A 0.65 kg mini computer stands on edge on the deck of an indoor rover and needs a support behind it. Take the deck's surface under the computer's mounting face as datum, with x along the rover. The computer has M4 threads on a 75 mm square, centred at x = 2 and 60 mm up; it is 116 mm long and 112 mm high, and hangs on one side of the face. On the other side the deck has M4 threads at x = −38, 0 and 38, 17 mm from the face. A USB hub, 80 × 20 × 16 mm, is to be taped on that side, 103 to 119 mm up. The top plate leaves 199 mm of height. Build 20 a year.

The deck's threads lie on the far side from the computer, so a plain L does the job: a wall for the computer and a foot turned away from it. It is 3 mm 5052-H32, laser-cut with one bend and anodised black.

The wall is 100 mm wide and 125 mm high, which holds all four computer screws and backs the hub over its full height. The foot is 24 mm deep. Its screws stand 17 mm from the face, beyond the 7 mm bend, so their heads sit flat and a key reaches them from above.

A sideways jolt of 1 g puts 6.4 N on the wall at 60 mm height, and it gives about 0.03 mm. All seven holes are 4.5 mm, for M4. The upper corners and those of the foot have a 3 mm radius.

The model, in OpenSCAD:

```openscad
// Computer upright. The origin lies on the deck, in the face that carries the computer.

$fn = 96;

PLATE = 3;
BEND_R = 4;
CLEAR = 4.5;  // M4
TYRE_D = 146;
AXLE_Z = TYRE_D / 2;
BODY_H = 58;
DECK_Z = AXLE_Z + BODY_H / 2;
COMPUTER_AT = [-60, 162];
VESA = 75;
UPRIGHT_X = -62;
UPRIGHT_W = 100;
UPRIGHT_H = 125;
UPRIGHT_FOOT = 24;
UPRIGHT_SCREWS = [for (x = [-38, 0, 38]) [x, 17]];
VESA_HOLES = [for (a = [-1, 1], b = [-1, 1]) COMPUTER_AT + [a, b] * VESA / 2];
CORNER_R = 3;
eps = 0.01;

// A rectangle from the origin, with its corner at the origin rounded.
module bend_area(size, r) {
    hull() {
        translate([r, r]) circle(r);
        translate([size.x - 1, 0]) square([1, size.y]);
        translate([0, size.y - 1]) square([size.x, 1]);
    }
}

// The section of a sheet with one square bend; the size is that of its outside.
module sheet_section(size, t) {
    difference() {
        bend_area(size, BEND_R + t);
        translate([t, t]) bend_area(size, BEND_R);
    }
}

// The outline of a flange that rises from y = 0, with its two free corners rounded.
module flange(width, length, r) {
    hull() {
        translate([-width / 2, -eps]) square([width, 1]);
        for (side = [-1, 1])
            translate([side * (width / 2 - r), length - r]) circle(r);
    }
}

module upright() {
    difference() {
        intersection() {
            rotate([90, 0, 90])
                linear_extrude(UPRIGHT_W + 2 * eps, center = true)
                    sheet_section([UPRIGHT_FOOT, UPRIGHT_H], PLATE);
            rotate([90, 0, 0])
                linear_extrude(2 * (UPRIGHT_FOOT + eps), center = true)
                    flange(UPRIGHT_W, UPRIGHT_H, CORNER_R);
            linear_extrude(2 * (UPRIGHT_H + eps), center = true)
                flange(UPRIGHT_W, UPRIGHT_FOOT, CORNER_R);
        }
        for (p = UPRIGHT_SCREWS)
            translate([p.x, p.y, -1])
                cylinder(h = PLATE + 2, d = CLEAR);
        for (p = VESA_HOLES)
            translate([p.x - UPRIGHT_X, PLATE + 1, p.y - DECK_Z])
                rotate([90, 0, 0])
                    cylinder(h = PLATE + 2, d = CLEAR);
    }
}

upright();
```
